We need the fixed axle on which a track's support roller turns. It is clamped between two steel posts with 13 mm holes, whose inner faces are 78 mm apart, by an M12 stud that runs right through it and pulls with about 25 kN. Measure from midway between the posts. Two sealed bearings, 20 x 47 x 14, are pressed into the roller with their inward faces at 20 mm either side; their inner rings measure 28.6 mm outside. They must slide on from the ends by hand, and clamping the posts must not squeeze them. Loose rings fill the space between bearings and posts. The roller adds no more than 360 N. Water, salt and grit get everywhere. Plan for 60 a year.

If the stud clamped the bearings' inner rings, every error in length would load the balls sideways. So the axle is a sleeve 78 mm long that takes the clamp force itself.

It is turned from C45 with a 12.5 mm bore for the M12 stud. The ends are 19.99 mm in diameter, a sliding fit in the 20 mm rings, which stand still under the load. Between their 0.5 mm chamfers and the posts' 13 mm holes the end faces bear on π/4 × (18.99² − 13²) = 151 mm², so 25 kN gives about 166 MPa.

A collar in the middle keeps the bearings apart. It is 39.8 mm long where the rings are 40 apart, which leaves each 0.1 mm to float. At 26 mm it bears on the inner ring and stays clear of the seal. Chamfered ends help the bearings on, and zinc plating slows the rust. The 19.99 mm is measured over the zinc: a coat of 8 µm adds 0.016 mm, so the ends are turned to 19.974 mm before plating, or the bearings would no longer slide on by hand.

CAD program (CadQuery, mm):

```python
"""Roller axle."""

import cadquery as cq

LEAD_IN = 0.5
BEARING_GAP = 40
AXLE_D, AXLE_COLLAR, AXLE_BORE = 19.99, 26, 12.5  # g6 seats for the standing inner rings of sealed bearings 6204-2RS C3
END_FLOAT = 0.1
COLLAR_HALF = BEARING_GAP / 2 - END_FLOAT
POST_IN = 78

length = POST_IN

side = [
    (AXLE_BORE / 2, length / 2),
    (AXLE_D / 2 - LEAD_IN, length / 2),
    (AXLE_D / 2, length / 2 - LEAD_IN),
    (AXLE_D / 2, COLLAR_HALF),
    (AXLE_COLLAR / 2, COLLAR_HALF),
]

result = (
    cq.Workplane("XZ")
    .polyline(side + [(r, -z) for r, z in side[::-1]])
    .close()
    .revolve(360, (0, 0, 0), (0, 1, 0))
)
```
